This arm holds the rear end of a film roll's spindle and the pivot of the dancer, a swinging frame that the film lifts.

Datum is the spindle's axis, with x to the right and z up.
- Post: its face is at x = -55.5, 12 mm deep, with M4 clearance holes running along x at z = -6.5 and 4.5.
- Spindle: 12 mm, lifted out upward by hand with its bearing.
- Bearing cradle: a separate plate on the arm's front face, held by M5 screws at x = ±16, z = 0.
- Dancer pivot: M6 shoulder screw at (33, -3).
- Dancer stop: M5 shoulder screw at (34.5, -25). The dancer swings close behind the arm.

The roll puts about 12 N on this end. An operator may push the dancer up against its stop with 30 N, 95 mm from the datum. We build 30 a year.

All the interfaces lie in one plane, so the arm is a 10 mm aluminium 6061 plate, laser cut, with its threads tapped in a jig. Ten millimetres gives the M4 threads in its end enough metal on both sides, and the M6 and M5 shoulder screws at least 9.5 mm of thread.

The spindle must lift out, so a 15 mm notch opens upward and clears the 12 mm bar by 1.5 mm a side. It leaves the weakest section, 4.5 mm deep, below the spindle. The operator's push bends it with 30 x 95 = 2,850 N mm. Divided by 10 x 4.5² / 6 = 34 mm³ this is 84 MPa, well under the alloy's yield of about 275. The notch's corners have a 7 mm radius to keep the stress from peaking.

The arm is 22 mm high along its length. Only its nose runs down to z = -33, to carry the stop below the pivot.

The model, in OpenSCAD:

```openscad
// Rear support. The origin is on the spindle's axis, in the middle of the film; y points to the back, and the arm lies at y = 227 to 237.

$fn = 96;
eps = 0.01;

PITCH_M4 = 0.7;  // ISO metric
CLEAR_M5 = 5.5;  // ISO 273 medium
SHEET = 1.5;  // covers

CONSOLE_X = [80, 240];
RIB_T = 10;
RIB_X = [CONSOLE_X[0] + SHEET, CONSOLE_X[1] - SHEET - RIB_T];
ROLL_X = 167;
ROLL_POST_X = [RIB_X[0] + RIB_T - ROLL_X, RIB_X[0] + RIB_T + 20 - ROLL_X];
REAR_POST_Y = [226, 238];
SUPPORT_T = 10;
SUPPORT_Z = [-12, 10];
SUPPORT_END = 42;
SUPPORT_SCREWS = [-6.5, 4.5];
KEEPER_SCREWS = [[-16, 0], [16, 0]];
REAR_SUPPORT_Y = pair(SUPPORT_T / 2, (REAR_POST_Y[0] + REAR_POST_Y[1]) / 2);
DANCER_AT = [33, -3];
DANCER_REST = 4;
DANCER_STOP_R = 22;
DANCER_STOP = polar(DANCER_STOP_R, DANCER_REST - 90, DANCER_AT);

function polar(radius, degrees, centre = [0, 0]) =
    centre + radius * [cos(degrees), sin(degrees)];

function pair(half, middle = 0) = [middle - half, middle + half];

function unit(v) = v / norm(v);

// Points of the arc that rounds corner b between its neighbours a and c.
function arc(a, b, c, radius) =
    let (
        u = unit(a - b),
        v = unit(c - b),
        half = acos(u * v) / 2,
        centre = b + unit(u + v) * radius / sin(half),
        from = b + u * radius / tan(half) - centre,
        start = atan2(from[1], from[0]),
        sweep = (cross(u, v) < 0 ? 1 : -1) * (180 - 2 * half),
        steps = ceil($fn * abs(sweep) / 360)
    )
    [for (i = [0 : steps]) polar(radius, start + sweep * i / steps, centre)];

function xy(c) = [c[0], c[1]];

// A polygon through corners [u, v] or [u, v, radius].
module outline(corners) {
    n = len(corners);
    polygon([
        for (i = [0 : n - 1])
            let (c = corners[i])
            each len(c) == 3
                ? arc(xy(corners[(i + n - 1) % n]), xy(c), xy(corners[(i + 1) % n]), c[2])
                : [c]
    ]);
}

// Blind M4 thread along +x, with three pitches of core hole under it.
module tapped_m4(depth) {
    rotate([0, 90, 0])
        translate([0, 0, -eps]) {
            cylinder(d = 4, h = depth + eps);
            cylinder(d = 4 - PITCH_M4, h = depth + 3 * PITCH_M4 + eps);
        }
}

// The arm's side view, drawn in (x, z).
module support_profile() {
    low = SUPPORT_Z[0];
    high = SUPPORT_Z[1];
    left = ROLL_POST_X[1];
    notch = 7.5;

    difference() {
        outline([
            [left, low],
            [18, low, 5],
            [26, -33, 5],
            [SUPPORT_END, -33, 3],
            [SUPPORT_END, high - 4],
            [SUPPORT_END - 4, high],
            [notch, high],
            [notch, -notch, 7],
            [-notch, -notch, 7],
            [-notch, high],
            [left, high]
        ]);
        for (at = KEEPER_SCREWS)
            translate(at) circle(d = CLEAR_M5);
        translate(DANCER_AT) circle(d = 6);
        translate(DANCER_STOP) circle(d = 5);
    }
}

difference() {
    translate([0, REAR_SUPPORT_Y[1], 0])
        rotate([90, 0, 0])
            linear_extrude(height = SUPPORT_T)
                support_profile();

    for (z = SUPPORT_SCREWS)
        translate([ROLL_POST_X[1], (REAR_SUPPORT_Y[0] + REAR_SUPPORT_Y[1]) / 2, z])
            tapped_m4(11);
}
```
